The centrifuge needs a front cover with a sloping console. In mm: x from mid-width, y rearward from mid-depth, z from the bench.

It closes a housing 470 wide, whose front edge is at y −239.5 and whose 1.5 thick deck has its top at z 275. It reaches down to z 15. A foam strip, 452×8×2, seals under the deck's edge, squeezed to 1.4.

The lock plate's lips stand at y −232, with 4.8 holes at (±220, 50/160) for 4.2×16 screws from behind. A release key enters at (0, 163) through a 12 hole, closed by a plug for walls of 0.8 to 3.2.

The key panel goes in from outside, flush with a face that leans back 22° and meets z 275 at y −258. It spans x 10 to 216 and 12 to 114 down the slope.

Spills, detergent and 70% ethanol reach the outside; electrical units sit behind, so it must resist flame. 2,000 a year.

A curved console, screw bosses and a sealing lip in one piece call for injection moulding. PC-ABS V0 gives the flame resistance. The wall is 3 mm, within the release plug's 3.2 mm limit.

The mould opens front to back, while the console leans 22°. An opening cut square to the console would lock in the tool, so its edges slope 25° and keep 3° of draft. The opening also narrows inwards, which gives the panel a seat that key presses cannot push it through.

The console stands about 55 mm proud at its lowest point. Its lower edge sweeps up to z 239 on the left, where there are no controls to house.

At the top, a lip runs 9.5 mm under the deck's edge, where its draft thins it from 1.5 to 1.3 mm, and carries the foam, so a spill running over that edge meets a seal.

Four cored bosses, 15 mm long, reach back to the lock plate. The screws enter from behind, so none shows outside.

CAD program (CadQuery, mm):

```python
"""Fascia."""

from math import cos, radians, sin, tan
import cadquery as cq

WIDTH = 470
FRONT = -250
DECK = 275
FOOT_H = 15
SKIN_T = 1.5
SIDE = WIDTH / 2
SEAM = -240  # where fascia and housing meet
TAP_HOLE = 3.4
LOCK_LIP_Y = -232
FASCIA_SCREWS = [(x, z) for x in (-220, 220) for z in (50, 160)]
CRANK_Z = 163
FASCIA_T, CONSOLE_LEAN, DRAFT = 3, 22, 1.5
GASKET, LIP_W, LIP_T = (452, 8, 2), 10, 1.8  # the deck laps a lip of the fascia, on foam
LIP = cq.Location((0, SEAM + LIP_W / 2, DECK - SKIN_T - 0.7 * GASKET[2]), (1, 0, 0), -0.5)
CONSOLE = cq.Plane((0, FRONT - 8, DECK), (1, 0, 0), (0, -cos(radians(CONSOLE_LEAN)), sin(radians(CONSOLE_LEAN))))
WAVE = [(-SIDE, 239), (-114, 220), (-25, 187), (SIDE, 182)]  # the console's lower edge in (x, z)
FILM = [(10, -12), (216, -12), (216, -97), (112, -114), (10, -96)]


def drafted(outline, height, angle):
    """A prism on an outline in XY, narrowing by angle towards its far end."""
    end = outline.offset2D(-abs(height) * tan(radians(angle)))[0]
    return cq.Solid.makeLoft([outline, end.translate(cq.Vector(0, 0, height))], True)


def screw_boss(length, depth, d, pilot):
    """Cored screw boss, standing on its open end."""
    core = cq.Solid.makeCone(pilot / 2, pilot / 2 - depth * tan(radians(0.5)), depth)
    return cq.Solid.makeCone(d / 2, d / 2 + length * tan(radians(0.6)), length).cut(core)


def fascia_body(inset=0):
    """The fascia's outside, or with an inset the room behind it."""
    face = cq.Plane((0, SEAM, 0), (1, 0, 0), (0, -1, 0))
    outline = (
        cq.Workplane("XY")
        .moveTo(*WAVE[0])
        .threePointArc(WAVE[1], WAVE[2])
        .tangentArcPoint(WAVE[3], relative=False)
        .lineTo(SIDE, DECK)
        .lineTo(-SIDE, DECK)
        .close()
        .val()
    )
    outline = outline.fillet2D(7, [v for v in outline.Vertices() if abs(v.X) > SIDE - 1])
    if inset:
        outline = outline.offset2D(-inset)[0]
    above = cq.Workplane(CONSOLE).workplane(offset=-inset).rect(2 * WIDTH, 2 * WIDTH).extrude(100)
    brow = (
        cq.Workplane(obj=drafted(outline, 75, DRAFT).moved(face.location))
        .cut(above)
        .faces(cq.selectors.ParallelDirSelector(CONSOLE.zDir))
        .edges()
        .fillet(4 - inset)
    )

    height = DECK - FOOT_H - 2 * inset - 15
    front = cq.Sketch().rect(WIDTH - 2 * inset - 1, height).vertices().fillet(6 - inset).reset()
    return (
        cq.Workplane("XZ", origin=(0, SEAM, FOOT_H + inset + height / 2))
        .placeSketch(front)
        .extrude(SEAM - FRONT - inset, taper=DRAFT)
        .faces("<Y")
        .edges()
        .fillet(4 - inset)
        .union(brow)
    )


def film_outline():
    film = (
        cq.Workplane("XY")
        .moveTo(*FILM[4])
        .threePointArc(FILM[3], FILM[2])
        .lineTo(*FILM[1])
        .lineTo(*FILM[0])
        .close()
        .val()
    )
    return film.fillet2D(5, film.Vertices())


def panel_seat():
    """Tapers more than the console leans, so that it leaves the fascia's mould."""
    return drafted(film_outline(), -FASCIA_T, CONSOLE_LEAN + 3)


fascia = fascia_body().cut(fascia_body(FASCIA_T))
fascia = fascia.cut(cq.Workplane(obj=panel_seat().moved(CONSOLE.location)))

lip_root = cq.Plane(LIP * cq.Location((0, -22.5, 0)) * cq.Location((0, 0, 0), (1, 0, 0), -89.5))
lip = (
    cq.Workplane(lip_root)
    .center(0, LIP_T / 2)
    .rect(GASKET[0] + 2, LIP_T)
    .extrude(22.5 + LIP_W / 2, taper=0.5)
)
fascia = fascia.union(lip)

boss = screw_boss(LOCK_LIP_Y - FRONT - FASCIA_T, 14.5, 8.4, TAP_HOLE)
bosses = (
    cq.Workplane("XZ", origin=(0, LOCK_LIP_Y, 0))
    .pushPoints(FASCIA_SCREWS)
    .eachpoint(lambda loc: boss.moved(loc), useLocalCoordinates=True)
)
fascia = fascia.union(bosses)

# for the release key
key_hole = cq.Workplane("XZ", origin=(0, FRONT, CRANK_Z)).circle(12 / 2).extrude(6, both=True)
fascia = fascia.cut(key_hole)

result = fascia
```
